This is the fixed half of a three-finger flask clamp: it carries two fingers, hinges the one-finger jaw and joins both to a stud. Take the hinge axis as origin, with X toward the stud: the stud lies on X with a 6.55 mm knurled spigot 10 mm long and an 8 mm shoulder; the jaw's 4.4 mm tongue, of 4.5 mm eye radius with a heel that reaches 6.7 mm from the hinge, swings 68 degrees on a 2.5 × 10 mm spring pin, and its flat back, rising toward the stud, lies at 20 degrees to X when shut; and at X −17.5, Y 14.2 an 8.9 mm barrel nut, 17.4 mm long with a 9.6 mm countersunk head, lies parallel to the hinge. Its M6 screw pulls with 176 N and swings from 19 degrees one side of Y to 17 the other, where its 10 mm knob must find a stop. Necks and tubes of 5 to 70 mm, parallel to the hinge and about 60 mm from it, weigh up to 10 N, and the jaw's covered finger, 7.3 mm thick, closes between the two, which wear the same 0.7 mm covers; 50,000 a year, wiped with ethanol.

Socket, clevis, nut boss and fork have to hold their places to each other, so one zinc die casting makes them all. It parts along the ridge and the fingers; slides core the socket and the nut's bore. Drilling, reaming and chrome follow.

The fingers stand 23 mm apart, which leaves about 4 mm each side of the jaw's finger. Each bends 40 degrees to cradle the neck and tapers from 6.3 to 5 mm.

The nut's boss is 13 mm across, with 2 mm of wall round a 9 mm bore. A slot 7 mm wide at its narrowest lets the screw swing, and narrows toward the knob to leave a seat 6.6 mm from the nut's axis, square to the screw at full opening.

The clevis is 4.7 mm wide at its floor, left as cast with room for plating; the floor stops the closing jaw. Its cheeks hold the pin tightly in 2.5 mm holes.

The model, in CadQuery:

```python
"""Head."""

import math
import cadquery as cq

DRAFT = 1.5
SLOPE = math.tan(math.radians(DRAFT))
LEAD_IN = 0.3
FINGER_ROOT, FINGER_TIP, FINGER_BEND, BEND_R = 24, 20.5, 40, 6
ROOT_D, BEND_D, TIP_D = 6.3, 5.6, 5  # under the covers
FORK_SPAN, FORK_BASE_D = 23, 6.6
FORK = cq.Location((-40, 16.5, 0), (0, 0, 1), -13)
PRONGS = [FORK * cq.Location((0, 0, side * FORK_SPAN / 2)) for side in (1, -1)]
HEAD_BOSS = cq.Vector(-17.5, 14.2)
BOSS_D = 13
BOSS_H = 17
SOCKET_END, SOCKET_R, ROUND = 22, 6.3, math.sqrt(0.5)
SOCKET_ROWS = [(SOCKET_END, -SOCKET_R, 0, SOCKET_R, SOCKET_R, ROUND), (15, -SOCKET_R, 0, SOCKET_R, SOCKET_R, ROUND),
               (8, -SOCKET_R, 0, 6.6, 6, 0.85), (2, -6, 2.5, 8.3, 5.7, 1.1), (-3, -5.8, 7.5, 12.3, 5.8, 1.3),
               (-8, -5, 12.5, 17, 6.3, 1.3), (-14, -4, HEAD_BOSS.y, 19.3, 7.4, 1.3)]
CHEEK_FRONT = [(-3.5, -7), (-8, 7), (-11, 11)]
ARM_ROWS = [(-6, 5.8, 10.5, 13, 5, 1.8), (-14, 7.2, HEAD_BOSS.y, 18, 6.3, 1.8), (-22, 8.8, HEAD_BOSS.y, 19, 6.6, 1.8), (-29.5, 11, HEAD_BOSS.y, 17.4, 6.3, 1.2)]
EYE_R = 4.5
TONGUE_BACK = 35
SLOT_L = 14.3
SLOT_H = 6.7
SLOT_AHEAD = 1
SLOT_CLOSE = 15  # the head's slot closes round the screw toward the wing knob, to leave it a seat
HEAD_SLOT = HEAD_BOSS - cq.Vector(SLOT_AHEAD, 0)
CLEVIS_W, CLEVIS_END, EYE_ROOM, JAW_SHUT = 4.7, 7.5, 5, 15  # the width is at the floor, which the tongue meets when shut
PAD_AT, PAD_D, PAD_SKEW = 6.6, 9.5, 18  # the wing knob's seat behind the boss, square to the screw at full opening
PIN_D = 2.5
BORE_D = 9
NUT_HEAD_D = 9.6
SOCKET_D = 6.5
SOCKET_DEPTH = 10.6


def section(x, near, ridge, far, half, full):
    """A rounded section across X, highest at the ridge, with draft on top and sides."""
    edges = []
    for side, z in ((far, half), (near, half), (near, -half), (far, -half)):
        corner = cq.Vector(x, side - math.copysign(half * SLOPE, side - ridge), z - math.copysign((side - ridge) * SLOPE, z))
        edge = cq.Edge.makeBezier([cq.Vector(x, ridge, z), corner, cq.Vector(x, side, 0)])
        curve = edge._geomAdaptor()
        curve.Curve().Bezier().SetWeight(2, full)  # the corner's weight sets the fullness
        edges.append(edge)
    return cq.Wire.assembleEdges(edges)


def turned(outline, plane="XZ"):
    """A round body from its (radius, place along the axis) outline."""
    return cq.Workplane(plane).polyline(outline).close().revolve(360, (0, 0, 0), (0, 1, 0))


def finger():
    """A bent, tapering finger from the origin along -X."""
    root_r, bend_r, tip_r = ROOT_D / 2, BEND_D / 2, TIP_D / 2
    lead = BEND_R * math.tan(math.radians(FINGER_BEND / 2))
    knuckle = lead - FINGER_ROOT
    root = turned([(0, 0), (root_r, 0), (bend_r, knuckle), (0, knuckle)], "YX")
    bend = (
        cq.Workplane("YZ", origin=(knuckle, 0, 0))
        .circle(bend_r)
        .revolve(FINGER_BEND, (-BEND_R, 0, 0), (-BEND_R, 1, 0))
    )
    tip = (
        cq.Workplane("XY")
        .moveTo(-FINGER_TIP - tip_r, 0)
        .lineTo(-lead, 0)
        .lineTo(-lead, bend_r)
        .lineTo(-FINGER_TIP, tip_r)
        .threePointArc((-FINGER_TIP - tip_r * ROUND, tip_r * ROUND), (-FINGER_TIP - tip_r, 0))
        .close()
        .revolve(360, (0, 0, 0), (1, 0, 0))
        .rotate((0, 0, 0), (0, 0, 1), FINGER_BEND)
        .translate((-FINGER_ROOT, 0, 0))
    )
    return root.union(bend).union(tip)


def boss(at):
    end_r = BOSS_D / 2 - BOSS_H / 2 * math.tan(math.radians(1))
    outline = [(0, -BOSS_H / 2), (end_r, -BOSS_H / 2), (BOSS_D / 2, 0), (end_r, BOSS_H / 2), (0, BOSS_H / 2)]
    return turned(outline).faces("|Z").edges().fillet(0.9).translate(at)


def slot(at, length=24, close=0):
    """The screw's slot through a boss, widening toward -Y; its front end leans in by close degrees more."""
    ends = []
    for y in (BOSS_D, BOSS_D - length):
        wider, shorter = 2 * (BOSS_D - y) * SLOPE, (y + BOSS_D / 2) * math.tan(math.radians(close))
        end = cq.Workplane("XZ", origin=(shorter / 2, y, 0)).slot2D(SLOT_L + wider - shorter, SLOT_H + wider)
        ends.append(end.val())
    return cq.Workplane(obj=cq.Solid.makeLoft(ends, True)).translate(at)


def clevis():
    """The room for the tongue. Its floor is the jaw's stop."""
    lean = math.radians(TONGUE_BACK - JAW_SHUT)
    floor = [(x * math.cos(lean) - EYE_R * math.sin(lean), x * math.sin(lean) + EYE_R * math.cos(lean)) for x in (-1.5, -10)]
    sides = cq.Workplane("XZ", origin=(0, EYE_R + 1, 0)).rect(40, CLEVIS_W).extrude(20, taper=-1)
    return (
        cq.Workplane("XY", origin=(0, 0, -CLEVIS_W))
        .polyline([(CLEVIS_END + 0.2, -10), (CLEVIS_END - 0.2, 2.5), (3, EYE_ROOM), (-1.5, EYE_ROOM), *floor, (-12, -10)])
        .close()
        .extrude(2 * CLEVIS_W)
        .intersect(sides)
        .edges("not |Z")
        .fillet(0.4)
    )


def head_form():
    """The head before its holes are made."""
    head = cq.Workplane(obj=cq.Solid.makeLoft([section(*row) for row in SOCKET_ROWS])).clean()
    head = head.faces(">X").edges().fillet(1.3)
    cheeks = (
        cq.Workplane("XY", origin=(0, 0, -BOSS_H))
        .polyline([*CHEEK_FRONT, (-20, 11), (-20, -7)])
        .close()
        .extrude(2 * BOSS_H)
    )
    head = head.cut(cheeks).faces("%PLANE and (not |X)").edges("not %LINE").fillet(1)
    arm = cq.Solid.makeLoft([section(*row) for row in ARM_ROWS])
    pad = (
        cq.Workplane("XZ", origin=(0, PAD_AT, 0))
        .circle(PAD_D / 2)
        .extrude(PAD_AT / 2, taper=-PAD_SKEW - DRAFT)
        .rotate((0, 0, 0), (0, 0, 1), PAD_SKEW)
        .translate(HEAD_BOSS)
    )
    rings = []
    for angle in range(0, 181, 15):
        place = FORK * cq.Location((0, 0, 0), (0, 1, 0), angle) * cq.Location((0, 0, FORK_SPAN / 2), (0, 1, 0), 90)
        radius = (ROOT_D + (FORK_BASE_D - ROOT_D) * math.sin(math.radians(angle)) ** 2) / 2
        rings.append(cq.Wire.makeCircle(radius, cq.Vector(0, 0, 0), cq.Vector(0, 0, 1)).moved(place))
    head = head.union(arm).union(boss(HEAD_BOSS)).union(pad).union(cq.Solid.makeLoft(rings))
    for place in PRONGS:
        head = head.union(cq.Workplane(obj=finger().val().moved(place)))
    return head.cut(slot(HEAD_SLOT, close=SLOT_CLOSE)).cut(clevis())


def drilled(d, mouth, depth):
    """A blind hole along X with the drill's point and a 90 degree lead-in."""
    return turned([(0, mouth), ((d + LEAD_IN) / 2, mouth), (d / 2, mouth - LEAD_IN / 2),
                   (d / 2, mouth - depth), (0, mouth - depth - 0.3 * d)], "YX")


result = (
    head_form()
    .copyWorkplane(cq.Workplane("XY", origin=(0, 0, BOSS_H / 2)))
    .pushPoints([(HEAD_BOSS.x, HEAD_BOSS.y)])
    .cskHole(BORE_D, NUT_HEAD_D, 90)
    .pushPoints([(0, 0)])
    .hole(PIN_D)
    .cut(drilled(SOCKET_D, SOCKET_END, SOCKET_DEPTH))
)
```
